Between two upright tubes at the front of a mower's engine cage there is an open gap that branches can enter. We want one cross piece there, level and square to both.

The uprights are parallel steel tubes, 34 mm in outside diameter, with their axes 396 mm apart; measure from the left one. The cross piece lies in the plane of their axes and is joined to both for good.

A branch may press on its middle with 1 kN while the machine drives forward. It works outdoors in all weather. The yearly need is 300.

One kilonewton in the middle of a 396 mm span gives at most 99 N m, if the ends are taken as free. A 28 × 2 mm tube has a section modulus of 992 mm³, so it sees 100 MPa, and plain S235 will do.

I keep it thinner than the uprights on purpose. A 34 mm tube on a 34 mm upright would run out to knife edges at both sides of the joint. At 28 mm the ends wrap the upright but keep a sound edge to weld.

The tube is sawn to length and both ends are coped to 34 mm. That leaves 362 mm between the bottoms of the saddles and about 377 mm over their tips. It is welded all round and powder-coated with the cage.

The model, in CadQuery:

```python
"""Middle bar."""

import cadquery as cq

CAGE_TUBE, UPPER_POST_Y = (34, 2), 198
MID_BAR = (28, 2)

d, wall = MID_BAR
length = 2 * UPPER_POST_Y

# The bar runs along z between the middle lines of the upper posts
bar = cq.Workplane("XY").circle(d / 2).circle(d / 2 - wall).extrude(length)

# Both ends are coped to the posts
posts = (
    cq.Workplane("YZ")
    .pushPoints([(0, 0), (0, length)])
    .circle(CAGE_TUBE[0] / 2)
    .extrude(3 * d, both=True)
)

result = bar.cut(posts)
```
